This part joins a robot's telescopic leg tube to the steering gear below it.

Datum: the gear's top face z = 0, on the leg's axis.

- Gear: an 80 mm round face with a 46.95 mm bore, and seven M5 screws on a 70 mm circle.
- A 32 mm nut turns up to z = 3, and a 20 mm shaft end up to z = 5.
- Tube: aluminium, 55 mm outside, bored 44 mm for 92 mm, its lower end at z = 8.
- A 10 mm locking pin may enter the tube at z = 23 or z = 78, 130° round from the front, to within 21 mm of the axis.
- Emergency stop: 285 Nm of bending, 51 Nm of twist.
- Water entering by the tube's holes must not reach the bearings below.
- Never dismantled from the tube. 36 a year.

A weld would soften the tube beside a joint that takes 285 Nm, so I bond a long spigot into it. The foot is turned from 6061, like the tube, so both expand alike. The spigot is 43.9 mm across, which leaves a thin adhesive film, and 90 mm long. Bending then presses its ends with 6 x 285,000 / (43.9 x 90²), about 5 MPa. An 8 mm cross pin, through a reamed hole, backs the adhesive against twist and pull.

The flange is 80 mm wide and 8 mm thick; the tube stands on it, and seven screws pass through. A 2 mm pilot centres it in the gear's bore.

I hollow the foot from both ends. The 36 mm pocket below clears nut and shaft, the 32 mm bore above saves weight, and the 10 mm web left between them stiffens the flange and keeps water off the bearings. Two 11 mm holes let the locking pin in.

The part in CadQuery (millimetres):

```python
"""Tube foot."""

from math import cos, radians, sin
import cadquery as cq


def polar(r, angle):
    return (r * cos(radians(angle)), r * sin(radians(angle)))


def circle_of(d, count, start=0):
    return [polar(d / 2, start + 360 * k / count) for k in range(count)]


CLEAR = {3: 3.4, 4: 4.5, 5: 5.5, 6: 6.6, 8: 9, 10: 11}
SEAT_PRESS = 0.05
PIN_PRESS = 0.025  # dowel pins, in holes reamed undersize
EXTENSION = 330
COLLAR_Z = 507
COLLAR_H = 22
PLUNGER_ANGLE = 130
PLUNGER_PIN = 10
PLUNGER_Z = COLLAR_Z + COLLAR_H / 2
INDEX_PITCH = 55
TUBE_D = 55
TUBE_Z = COLLAR_Z - 4
TUBE_SEAT = (44, 92)
CROSS_PIN, CROSS_PIN_Z = (8, TUBE_D - 1), 26
INDEX_Z = [PLUNGER_Z - TUBE_Z + z for z in range(0, EXTENSION + 1, INDEX_PITCH)]
FLANGE_T = 8
UPPER_TAPER = (25, 47, 15)
CAP_BORE = UPPER_TAPER[1] - SEAT_PRESS
CAP_SCREWS = circle_of(70, 7)
FOOT_WEB = (36, 7, 17)  # across, from and to; it stiffens the flange, and keeps what enters by the index holes off the bearings
TUBE_SPIGOT = (TUBE_SEAT[0] - 0.1, TUBE_SEAT[1] - 2, 32)  # across, long, bore; bonded in the tube, where a brake stop's 285 Nm put 5 MPa on its ends
TUBE_PILOT = CAP_BORE - 0.05
TUBE_FOOT = [(TUBE_PILOT, -2, 0.4), (TUBE_PILOT, 0), (80, 0, 0.5), (80, FLANGE_T, 1), (TUBE_SPIGOT[0], FLANGE_T), (TUBE_SPIGOT[0], FLANGE_T + TUBE_SPIGOT[1], 1),
             (TUBE_SPIGOT[2], FLANGE_T + TUBE_SPIGOT[1]), (TUBE_SPIGOT[2], FOOT_WEB[2]), (0, FOOT_WEB[2]),
             (0, FOOT_WEB[1]), FOOT_WEB[:2], (FOOT_WEB[0], -2)]
SPIGOT_INDEX_Z = [FLANGE_T + z for z in INDEX_Z if z < TUBE_SPIGOT[1]]


def turned_points(profile):
    """The profile as (radius, z), with its chamfers."""
    spots, out = [cq.Vector(p[0] / 2, p[1]) for p in profile], []
    for k, (p, here) in enumerate(zip(profile, spots)):
        out += [here + (spots[(k + way) % len(spots)] - here).normalized() * p[2] for way in (-1, 1)] if len(p) > 2 else [here]
    return [(v.x, v.y) for v in out]


def make_tube_foot():
    """The cross pin goes in while the adhesive is wet, so that it brings the two holes into line"""
    foot = cq.Workplane("XZ").polyline(turned_points(TUBE_FOOT)).close().revolve(360, (0, 0), (0, 1))
    cap_screws = cq.Workplane("XY").pushPoints(CAP_SCREWS).circle(CLEAR[5] / 2).extrude(FLANGE_T)
    cross_pin = (
        cq.Workplane("XZ", origin=(0, 0, FLANGE_T + CROSS_PIN_Z))
        .circle((CROSS_PIN[0] - PIN_PRESS) / 2)
        .extrude(TUBE_D, both=True)
    )
    index_holes = (
        cq.Workplane("YZ")
        .pushPoints([(0, z) for z in SPIGOT_INDEX_Z])
        .circle(CLEAR[PLUNGER_PIN] / 2)
        .extrude(TUBE_D / 2)
        .rotate((0, 0, 0), (0, 0, 1), PLUNGER_ANGLE)
    )
    return foot.cut(cap_screws).cut(cross_pin).cut(index_holes)


result = make_tube_foot()
```
